An oven rack has to be held off the back wall, where the burner is. Design the piece that does this and also fills two places in the rack's grid.

Take the rear bar's axis as datum. The front bar's axis is 330 mm forward; both bars are 6 mm round steel. The grid is of 3 mm steel wire, welded on top of the bars at 25 mm pitch and sunk 0.6 mm. The two empty places are next to each other, and dishes must slide over them as over the rest. A rail crosses there, its underside 13 mm above the rear bar's axis.

The wall is flat and stands 100.5 mm behind the datum when the rack is home. Expect a 30 N push against it, and 6.25 N of dish on each grid place. At the front, nothing may stand out past the bar. It runs at 250 °C near food, and is stored damp. Quantity: 30,000 a year.

One hairpin does both jobs: its two legs are the missing grid runs, and its closed end is the spacer. It uses the grid's own 3 mm wire, in C9D steel reckoned as S355, so it lies level with its neighbours and welds at the same setting, two welds per leg. It passes under the rail with 7.6 mm to spare.

The legs are 25 mm apart. The end's axis lies 99 mm behind the bar, which puts its outer face on the wall at 100.5 mm. Two right-angle bends of 7 mm radius leave 11 mm of flat end to touch the wall.

The 30 N push puts 15 N in each leg; a free 99 mm leg would buckle at about 185 N. Crosswise the loop is weak: 30 N down on the tip gives about 560 MPa and bends it, so it is no handle.

The front ends are cropped at a slant and rounded after welding, inside the bar's outline. Nickel and chromium plating follows.

The model, in CadQuery:

```python
"""Loop rod. A hairpin: two runs of the grid, and the loop behind the rear bar."""

from math import radians, tan
import cadquery as cq

FRAME_WIRE = 6  # frame and guard rail
ROD_WIRE = 3
SET_DOWN = 0.2  # of the wire's diameter; all of it is drawn in the wire and none in the bar
FLASH = 0.5  # metal squeezed out beside the wire
DEPTH = 330
PITCH = 25
CUT_OVERHANG = 6  # past the bar's axis, as laid in the jig
OVERHANG = 1.8  # as cropped after welding
CROP_ANGLE = 35  # off square, sloping down to the bar
SWAGE_R = 0.5
LOOP_REACH = 99
LOOP_R = 7
ROD_Z = (FRAME_WIRE + ROD_WIRE) / 2 - SET_DOWN * ROD_WIRE


def crop_ends(part, bar_y):
    """Shears the grid wire at a slant outside one bar, and swages the cut round."""
    blade = cq.Plane(
        origin=(0, bar_y + OVERHANG, ROD_Z),
        xDir=(1, 0, 0),
        normal=(0, 1, tan(radians(CROP_ANGLE))),
    )
    offcut = cq.Workplane(blade).rect(4 * PITCH, 20).extrude(20)
    return part.cut(offcut).faces(">Y").edges().fillet(SWAGE_R)


def sink_welds(part, crossings, d):
    """At each crossing a collar of flash, and the bar's seat in the wire."""
    collars = (
        cq.Workplane("XY", origin=(0, 0, FRAME_WIRE / 2 - SET_DOWN * d))
        .pushPoints(crossings)
        .sphere(d / 2 + FLASH)
    )
    bars = (
        cq.Workplane("YZ")
        .pushPoints([(y, 0) for y in sorted({y for _, y in crossings})])
        .circle(FRAME_WIRE / 2)
        .extrude(2 * PITCH, both=True)
    )
    return part.union(collars).cut(bars)


loop_path = (
    cq.Workplane("XY", origin=(0, 0, ROD_Z))
    .moveTo(0, DEPTH + CUT_OVERHANG)
    .lineTo(0, LOOP_R - LOOP_REACH)
    .tangentArcPoint((LOOP_R, -LOOP_REACH), relative=False)
    .lineTo(PITCH - LOOP_R, -LOOP_REACH)
    .tangentArcPoint((PITCH, LOOP_R - LOOP_REACH), relative=False)
    .lineTo(PITCH, DEPTH + CUT_OVERHANG)
)

loop = (
    cq.Workplane("XZ", origin=(0, DEPTH + CUT_OVERHANG, ROD_Z))
    .circle(ROD_WIRE / 2)
    .sweep(loop_path)
)
loop = crop_ends(loop, DEPTH)
loop = sink_welds(loop, [(x, y) for x in (0, PITCH) for y in (0, DEPTH)], ROD_WIRE)

result = loop
```
